One cross shaft feeds a drilling machine's quill by hand levers or by power, with up to 11 kN on a rack of module 2.5, 39 mm wide, whose pitch line lies 25 mm from the shaft's axis. Counted to the right from the rack's middle, ball bearings of 25 mm bore sit at -130 to -118 and 130 to 142 mm, a worm wheel of 35 mm bore turns freely at 70 to 90 mm until a clutch with a 6 x 28 x 34 mm spline, at 90 to 130 mm, couples it, and a lever hub of 25 mm bore follows at 147 to 177 mm; on the left come an encoder of 30 mm bore at -118 to -88 mm, a spring balancer of 25 mm bore at -158 to -130 mm and a handwheel of 25 mm bore from -160 to -218 mm. Encoder and balancer have keyways; lever hub and handwheel have 8 mm cross holes for pins, at 157 and -174 mm. The shaft enters from the right through a 59 mm opening, with encoder and left wall already in place, and 40 are built a year.

Six parts and two bearings sit on this shaft, so the order of fitting sets its steps. From a 42 mm body it falls to 30 and 25 mm on the left, to pass encoder and wall. On the right it falls to 35 mm, the spline and 25 mm, so that worm wheel and clutch slide on. The body's shoulder at 70 mm locates the worm wheel.

The pinion is cut on the shaft: 20 teeth, 55 mm over the tips, which pass the 59 mm opening. It is 50 mm wide and covers the rack. Its teeth carry about 11,000 / (39 x 2.5 x 0.32) = 350 MPa, so I take 42CrMo4 and harden them. The shaft is turned, the pinion hobbed, the spline milled and the seats ground.

At the spline's inner end the 26.5 mm core takes up to 5.6 kN x 46 mm = 257 N m of bending, or 141 MPa, besides 11 kN x 25 mm = 275 N m of torque.

Keys drive encoder and balancer. Cross holes of 8 mm take the pins of lever hub and handwheel.

The model, in build123d:

```python
"""Feed shaft, drawn upright: z counts to the right from the rack's middle."""

import math
from typing import NamedTuple
from build123d import *

CUT = Mode.SUBTRACT
UP = (0, 0, 1)
RIGHT = (1, 0, 0)
SIDES = (-1, 1)
KEY = {12: (4, 4, 2.5, 1.8), 19: (6, 6, 3.5, 2.8), 20: (6, 6, 3.5, 2.8), 24: (8, 7, 4, 3.3), 25: (8, 7, 4, 3.3), 28: (8, 7, 4, 3.3), 30: (8, 7, 4, 3.3),
       40: (12, 8, 5, 3.3), 50: (14, 9, 5.5, 3.8)}  # DIN 6885 by shaft: width, height, depth in shaft, in hub
BEARING = {"6005": (25, 47, 12), "6009": (45, 75, 16), "7202": (15, 35, 11), "6204": (20, 47, 14), "6205": (25, 52, 15),
           "7008": (40, 68, 15), "32006": (30, 55, 17), "32009": (45, 75, 20), "32907": (35, 55, 14)}
RUN = 0.05
K5 = 0.01
TIGHT = 0.02
OILWAY_D = 6
DRILL_POINT = 118
HEAD_W = 260
HEAD_WALL = 12
MODULE = 2.5
FEED_TEETH = 20
FEED_D = 25
WORM_X = 80
WORM_WHEEL_W = 20
ENCODER_L = 30
FEED_SPLINE = (26.5, 33.9, 6.9)
SPLINE_LEAD = 1.5
FEED_BODY_D, ENCODER_SEAT_D, WHEEL_SEAT_D = 42, 30, 35
FEED_PINION_W = 50
ENCODER_KEY = (ENCODER_SEAT_D, HEAD_WALL + (ENCODER_L - HEAD_W) / 2, 20)
HUB_X = (147, 213)
BALANCER_H = 28
WHEEL_X = (-228, -160)
BALANCER_KEY = (FEED_D, -(HEAD_W + BALANCER_H) / 2, 22)
FEED_PIN_D = 8
HUB_PIN_AT = 10
WHEEL_PIN_AT = 14
HUB_BORE_L = 30


def about(width, middle=0):
    return middle - width / 2, middle + width / 2


def extent(span):
    return span[1] - span[0]


def mid(span):
    return sum(span) / 2


def seat(point, way, across=None):
    """A place whose z points along way; its x points up, or to the right if z is upright."""
    return Plane(point, across or (RIGHT if abs(way[2]) > 0.99 else UP), way).location


def shifted(places, z):
    return [place * Pos(Z=z) for place in places]


def radial(r, angle, z, centre=(0, 0)):
    way = (math.cos(math.radians(angle)), math.sin(math.radians(angle)), 0)
    return seat((centre[0] + r * way[0], centre[1] + r * way[1], z), way)


class Holes(NamedTuple):
    """Like holes, which start at these places and run against their z. With a pitch they are tapped; a fit is reamed or bored; a flat floor bears a head; a lead only chamfers a mouth."""
    d: float
    deep: float
    places: list
    pitch: float = 0
    fit: bool = False
    flat: bool = False
    lead: bool = False


def boss(d, zs, *places, mode=Mode.ADD):
    """A cylinder along the z of each place."""
    with Locations(*[place * Pos(Z=mid(zs)) for place in places or [Location()]]):
        Cylinder(d / 2, abs(extent(zs)), mode=mode)


def bore(d, zs, *places):
    boss(d, zs, *places, mode=CUT)


def turned(*profile, mode=Mode.ADD):
    """A closed profile of (diameter, z), revolved about z."""
    with BuildSketch(Plane.XZ) as section:
        Polygon(*[(d / 2, z) for d, z in profile], align=None)
    revolve(section.sketch, Axis.Z, mode=mode)


def stepped(start, *steps, hole=0, lead=0.5):
    """A shaft from z = start through steps of (diameter, to z), with a lead-in at both ends, of its hole too."""
    profile, z = [], start
    for d, to in steps:
        profile += [(d, z), (d, to)]
        z = to
    first, last = steps[0][0], steps[-1][0]
    inside = [(hole + 2 * lead, z), (hole, z - lead), (hole, start + lead), (hole + 2 * lead, start)] if hole else [(0, z), (0, start)]
    turned((first - 2 * lead, start), (first, start + lead), *profile[1:-1], (last, z - lead), (last - 2 * lead, z), *inside)


def cross_hole(d, across, *zs, angle=0):
    """For a pin, right through a round of that size."""
    return [Holes(d, across + 1, [radial(across / 2, angle, z) for z in zs])]


def drill(holes):
    for like in holes:
        if like.lead:
            with Locations(*like.places):
                Cone(like.d / 2 - 1, like.d / 2 + like.deep, like.deep + 1, align=(Align.CENTER, Align.CENTER, Align.MAX), mode=CUT)
        else:
            bore(like.d, (-like.deep, 0.5), *like.places)
        if like.d == OILWAY_D and not like.pitch:
            with Locations(*shifted(like.places, -like.deep)):
                Cone(0, like.d / 2, like.d / 2 * math.tan(math.radians(90 - DRILL_POINT / 2)), align=(Align.CENTER, Align.CENTER, Align.MAX), mode=CUT)


def key_seat(d, z, length):
    """The closed seat of a parallel key in a shaft, on its +x side."""
    width, height, deep, _ = KEY[d]
    with BuildSketch(Plane.YZ.offset(d / 2 - deep)) as slot:
        with Locations((0, z)):
            SlotOverall(length, width, rotation=90)
    extrude(slot.sketch, height, mode=CUT)


def gear_face(module, teeth, turn=0.0, backlash=0.06):
    """Involute teeth of 20 degrees; one tooth stands at the angle turn. backlash: in modules, off each tooth."""
    pitch = module * teeth / 2
    base, tip, root = pitch * math.cos(math.radians(20)), pitch + module, pitch - 1.25 * module

    def involute(r):
        angle = math.acos(min(base / r, 1))
        return math.tan(angle) - angle

    def flank(r, tooth, side):
        half = (math.pi / 2 - backlash) / teeth + involute(pitch) - involute(r)
        angle = math.radians(turn) + 2 * math.pi * tooth / teeth + side * half
        return r * math.cos(angle), r * math.sin(angle)

    low, edges = max(base, root), []
    radii = [low + (tip - low) * share for share in (0, 0.15, 0.4, 0.7, 1)]
    for k in range(teeth):
        for side in SIDES:
            edges.append(Edge.make_spline([Vector(flank(r, k, side)) for r in radii]))
            if low > root:
                edges.append(Edge.make_line(flank(root, k, side), flank(low, k, side)))
        edges.append(Edge.make_three_point_arc(flank(tip, k, -1), flank(tip, k, 0), flank(tip, k, 1)))
        edges.append(Edge.make_three_point_arc(flank(root, k, 1), flank(root, k + 0.5, 0), flank(root, k + 1, -1)))
    return Face(Wire(edges))


def gear(module, teeth, zs, gap_first=False, lead=0):
    """A spur gear with a tooth, or a gap, on +x. lead: the chamfer on teeth that slide into mesh, at their upper end or, if negative, their lower."""
    with BuildPart(mode=Mode.PRIVATE) as wheel:
        extrude(Pos(Z=zs[0]) * gear_face(module, teeth, 180 / teeth * gap_first), extent(zs), dir=UP)
        if lead:
            tip, end = module * (teeth + 2), zs[lead > 0]
            turned((tip - 4 * abs(lead), end + lead), (tip + 2 * abs(lead), end + lead), (tip + 2 * abs(lead), end - 2 * lead), mode=CUT)
    add(wheel.part)


def spline(sizes, zs, turn=0, mode=Mode.ADD):
    minor, major, width = sizes
    with BuildSketch(Plane.XY.offset(zs[0])) as section:
        with PolarLocations(0, 3, turn):
            Rectangle(major + 2, width)
        Circle(major / 2, mode=Mode.INTERSECT)
        Circle(minor / 2)
    extrude(section.sketch, extent(zs), mode=mode)


FEED_SHAFT_X, WHEEL_SEAT_X = (WHEEL_X[0] + 12, HUB_X[0] + HUB_BORE_L - 1), about(WORM_WHEEL_W, WORM_X)
ENCODER_SEAT_X = (HEAD_WALL - HEAD_W / 2, HEAD_WALL - HEAD_W / 2 + ENCODER_L + 2)
FEED_PIN_HOLES = cross_hole(FEED_PIN_D, FEED_D, HUB_X[0] + HUB_PIN_AT, WHEEL_X[1] - WHEEL_PIN_AT)

wall, tip = HEAD_W / 2, FEED_SPLINE[1]
with BuildPart() as shaft:  # shaft seats 6005
    stepped(FEED_SHAFT_X[0], (FEED_D - TIGHT, -wall), (FEED_D + K5, ENCODER_SEAT_X[0]), (ENCODER_SEAT_D - TIGHT, ENCODER_SEAT_X[1]), (FEED_BODY_D, WHEEL_SEAT_X[0]),
            (WHEEL_SEAT_D - RUN, WHEEL_SEAT_X[1]), (FEED_D + K5, wall + BEARING["6005"][2]), (FEED_D - TIGHT, FEED_SHAFT_X[1]))
    spline(FEED_SPLINE, (WHEEL_SEAT_X[1], wall))
    turned((tip - 2 * SPLINE_LEAD, wall), (tip + 2, wall), (tip + 2, wall - SPLINE_LEAD - 1), mode=CUT)
    for key in (BALANCER_KEY, ENCODER_KEY):
        key_seat(*key)
    drill(FEED_PIN_HOLES)
    gear(MODULE, FEED_TEETH, about(FEED_PINION_W), True)

result = shaft.part
```
